One wheel design serves a toy car in two places: driven with a rubber tyre, and free-running without one. Datum: its axis, with z = 0 the inner side and z outward.

- Tyre: a rubber ring of 3 mm cord, 35 mm across its middle when free. It must stay on by its own stretch.
- A fixed face lies 21.5 mm from the driven axis.
- Drive hub: a 7.4 mm boss ending at z = 5, which grips a 4 mm round shaft between z = -2.2 and 2.5. Two prongs, 12.2 to 14 mm off the axis and 9 mm wide, have slots 1.6 mm wide, open from z = 0.3 to 5.
- Free bearing: a 7.4 mm boss ending at z = 4.8, with a 4.15 mm bore through to z = -1.8. A 2 x 6 mm thread-forming screw with a 5 mm washer head enters from that end.
- A hand may press on the tyre with 25 N.
- 80,000 a year.

Both mounts accept a 4 mm shaft, so the wheel carries its own: a stub from z = 5 to -2, with a pilot hole for the screw. Its shoulder lies deep inside, so the hub's grip begins only 1.4 mm from the tyre's middle plane. At 25 N the stub therefore sees about 25 x 1.4 / 6.1 = 6 MPa there, which lets me mould it in ABS in one piece with the rim.

Four spokes, 1.4 mm thick, run from just outside the hub's boss to the rim. Two of them drop into the hub's slots and take the drive, so the stub needn't grip against turning. Their roots are rounded to 0.4 mm.

The rim is 36 mm across. Its groove fits the cord at 37 mm across the middle, which stretches the ring by 5 to 6%. With the tyre on, the wheel is 40 mm across and clears the fixed face by 1.5 mm. Two split jaws in the mould form the groove. The rest is a dished shell, open at the back.

The model, in build123d:

```python
"""Wheel."""

import math
from build123d import *

Z = Vector(0, 0, 1)
DRAFT = 0.55  # degrees, on the spokes, in the room for the boss and in the pilot hole
WALL = 1.5
ROOT_R = 0.4
LEAD_IN = 0.3


def drafted(outline, amount, taper):
    """A sketch extruded by amount; it narrows by taper degrees a side as it goes."""
    plane = outline.workplanes[0]
    with BuildPart() as prism:
        extrude(outline.sketch, amount=amount, dir=plane.z_dir)
        if taper:
            walls = [face for face in prism.faces() if abs(face.normal_at().dot(plane.z_dir)) < 0.5]
            draft(walls, Plane(plane.origin, z_dir=plane.z_dir * math.copysign(1, amount)), taper)
    return prism.part


def rod(d, z0, z1, at=(0, 0), taper=0):
    """A round post or core pin, d across at z0; with draft it narrows toward z1."""
    with BuildPart() as post:
        with BuildSketch(Plane.XY.offset(z0), mode=Mode.PRIVATE) as outline:
            with Locations(tuple(at)[:2]):
                Circle(d / 2)
        add(drafted(outline, z1 - z0, taper))
    return post.part


def bar(x0, x1, y0, y1, z0, z1, taper=0, radius=0):
    """A rib, pad or pocket, to size at z0; with draft it narrows toward z1."""
    with BuildPart() as rib:
        with BuildSketch(Plane.XY.offset(z0), mode=Mode.PRIVATE) as outline:
            with Locations(((x0 + x1) / 2, (y0 + y1) / 2)):
                Rectangle(abs(x1 - x0), abs(y1 - y0))
            if radius:
                fillet(outline.vertices(), radius)
        add(drafted(outline, z1 - z0, taper))
    return rib.part


def pointed(shape, way, lead=LEAD_IN):
    """A pin, spigot or tongue with a lead-in on the end that looks along way."""
    with BuildPart() as peg:
        add(shape)
        chamfer(peg.faces().sort_by(Axis((0, 0, 0), way))[-1].edges(), lead)
    return peg.part


SPIGOT_D = 4
PILOT_D = 1.6
WHEEL_D, WHEEL_W, WHEEL_ROOM = 36, 10, 30
TYRE_BORE, TYRE_CORD, GROOVE_Z = 34, 3, 3.9  # as fitted: the free ring is 35 across its middle, and is stretched by 6%
TREAD_Z = (1.2, 6.5)
DISH_D, DISH_DEPTH = 15, 1.4
SPOKE_T, STUB_SEAT, STUB_L = 1.4, 5, 7
BOSS_D = 7.4  # of the drive hub or the free bearing: it reaches in to the stub's shoulder

rim, dish, room = WHEEL_D / 2, DISH_D / 2, WHEEL_ROOM / 2
low, (back, front) = WHEEL_W - DISH_DEPTH, TREAD_Z
with BuildPart() as wheel:
    with BuildSketch(Plane.XZ):
        with BuildLine():
            Polyline((0, low - WALL), (dish - 1, low - WALL), (dish + 0.6, WHEEL_W - 1.7), (room - 2, WHEEL_W - 1.7), (room - 0.1, WHEEL_W - 3), (room, 0), (rim - back, 0))
            RadiusArc((rim - back, 0), (rim, back), -back)
            Line((rim, back), (rim, front))
            RadiusArc((rim, front), (rim - 1, front + 1), -1)
            ThreePointArc((rim - 1, front + 1), (rim - 2.6, 9.3), (rim - 5.5, WHEEL_W))
            Line((rim - 5.5, WHEEL_W), (dish, WHEEL_W))
            ThreePointArc((dish, WHEEL_W), (dish - 1.2, low + 0.4), (dish - 3, low))
            Polyline((dish - 3, low), (1, low), (0, low - 0.4), (0, low - WALL))
        make_face()
        with Locations(((TYRE_BORE + TYRE_CORD) / 2, GROOVE_Z)):
            Circle(TYRE_CORD / 2, mode=Mode.SUBTRACT)
    revolve(axis=Axis.Z)
    with PolarLocations(0, 4):
        add(bar(SPIGOT_D / 2, room + 0.5, -SPOKE_T / 2, SPOKE_T / 2, low - 0.2, 0.5, DRAFT))
    flanks = [face for face in wheel.faces().filter_by(GeomType.PLANE) if abs(face.normal_at().Z) < 0.1 and face.bounding_box().size.Z > WHEEL_W / 2]
    fillet([edge for flank in flanks for edge in flank.edges() if edge.center().Z > 1 and math.hypot(edge.center().X, edge.center().Y) > SPIGOT_D], ROOT_R)  # the spokes' roots
    add(rod(BOSS_D + 1, 0, STUB_SEAT + 0.4, taper=DRAFT), mode=Mode.SUBTRACT)
    add([rod(6, low - 1, STUB_SEAT), pointed(rod(SPIGOT_D, STUB_SEAT, STUB_SEAT - STUB_L), -Z)])
    add(rod(PILOT_D, STUB_SEAT - STUB_L, low - 2.4, taper=DRAFT), mode=Mode.SUBTRACT)

result = wheel.part
```
